The telescopic shin of a walking frame rattles unless its play is taken up. Design the piece that does this, at the lower end of the outer tube; 40 a year.

The tube is 22 mm outside with a 16.1 mm bore, over a 16 mm rod. Two slits, front and rear, run 38 mm up from its end, which is the datum. Only the lowest part of the slit length closes easily. A separate screw carries the shin's load lengthwise; in its lowest position its head begins 41.7 mm above the datum, on the rear. Your part must therefore only squeeze, firmly and evenly, and release with a hex key whenever the wearer changes. Expect mud and rain.

I use a split collar with a single M6 pinch screw, milled from 7075 plate. It is 38 mm long, which covers the tube's slits and stays under the setting screw's head.

Only its lower 20 mm grips, bored 22.05. Above that the bore opens to 22.6, so the force goes to the free end of the slit tube, where it bends inward easily. The pinch screw sits at the middle of the gripping length, 10 mm up.

Taking up all play means closing 0.15 mm on the diameter, or π × 0.15 = 0.47 mm round the rim. The collar's slit is 2 mm wide, so it never closes before the tube is tight. Nothing but the screw crosses it.

The wall is 3 to 3.5 mm where it grips, thin enough to flex. Two ears at the rear, 20 mm across together, hold the screw: one is threaded, the other has a clearance hole and a flat seat for the head.

The model, in build123d:

```python
"""Shin clamp."""

from math import acos, sin, tan
from build123d import *

LEAD = 0.5                                    # lead-in chamfer
TUBE_D = 22
CLAMP_L, CLAMP_WALL, CLAMP_EAR, CLAMP_SLIT = 38, 3.5, 20, 2
CLAMP_GRIP, CLAMP_PLAY, CLAMP_RELIEF = 20, 0.05, 0.6   # a collar grips only the free half of the tube's two slits, and is relieved above
PINCH_Z = CLAMP_GRIP / 2
X, Y, Z = (1, 0, 0), (0, 1, 0), (0, 0, 1)
NX = (-1, 0, 0)
NZ = (0, 0, -1)


def place(at=(0, 0, 0), along=Z, toward=None):
    """A location whose z runs along one direction and whose x points toward another."""
    return Location(Plane(origin=at, x_dir=toward or (Y if Vector(along).X else X), z_dir=along))


def outline(corners):
    """A face through corners (u, v) or (u, v, radius)."""
    spots, ends, edges = [Vector(c[0], c[1]) for c in corners], [], []
    for k, c in enumerate(corners):
        at = spots[k]
        back, on = (spots[k - 1] - at).normalized(), (spots[(k + 1) % len(spots)] - at).normalized()
        half, r = acos(max(-1, min(1, back.dot(on)))) / 2, c[2] if len(c) > 2 else 0
        ends.append((at + back * (r / tan(half)), at + (back + on).normalized() * (r / sin(half) - r), at + on * (r / tan(half))) if r else (at, None, at))
    for (first, middle, last), following in zip(ends, ends[1:] + ends[:1]):
        if middle is not None:
            edges.append(Edge.make_three_point_arc(first, middle, last))
        if (following[0] - last).length > 1e-6:
            edges.append(Edge.make_line(last, following[0]))
    face = Face(Wire(edges))
    return face if face.normal_at().Z > 0 else -face


def box(x, y, z, mode=Mode.ADD):
    with Locations((sum(x) / 2, sum(y) / 2, sum(z) / 2)):
        Box(abs(x[1] - x[0]), abs(y[1] - y[0]), abs(z[1] - z[0]), mode=mode)


def spun(profile, at=(0, 0, 0), along=Z, mode=Mode.ADD):
    """Revolves a profile of (radius, height) about an axis."""
    where = place(at, along)
    revolve(where * (Plane.XZ * outline(profile)), Axis(at, along), mode=mode)


def hole(d, at, along, depth, lead=0):
    """A hole from the face at `at`, with a lead-in or countersink."""
    mouth = [(d / 2 + lead, 0), (d / 2, lead)] if lead else [(d / 2, 0)]
    spun([(0, 0), *mouth, (d / 2, depth), (0, depth)], at, along, Mode.SUBTRACT)


def clamp_sizes(d):
    """Half the width over the flats, and where the pinch screw and the ear's end lie behind the axis."""
    return d / 2 + CLAMP_WALL - 0.5, d / 2 + 6.5, d / 2 + 13


d = TUBE_D

flat, pinch, ear = clamp_sizes(d)
with BuildPart() as part:
    with BuildSketch() as plan:
        Circle(d / 2 + CLAMP_WALL)
        Rectangle(2 * flat, 2 * d, mode=Mode.INTERSECT)
        with Locations((0, ear / 2)):
            RectangleRounded(CLAMP_EAR, ear, 2)
        fillet([v for v in plan.vertices() if abs(abs(v.X) - CLAMP_EAR / 2) < 1e-6 and v.Y < pinch], 6.5)
    extrude(amount=CLAMP_L)
    hole(d + CLAMP_PLAY, (0, 0, 0), Z, CLAMP_L)
    hole(d + CLAMP_RELIEF, (0, 0, CLAMP_L), NZ, CLAMP_L - CLAMP_GRIP, LEAD)
    box((-CLAMP_SLIT / 2, CLAMP_SLIT / 2), (0, 2 * d), (0, CLAMP_L), Mode.SUBTRACT)
    hole(6, (flat, pinch, PINCH_Z), NX, 2 * flat)
    hole(6.6, (flat, pinch, PINCH_Z), NX, flat)
    hole(11, (flat, pinch, PINCH_Z), NX, flat - CLAMP_EAR / 2 + 1)

result = part.part
```
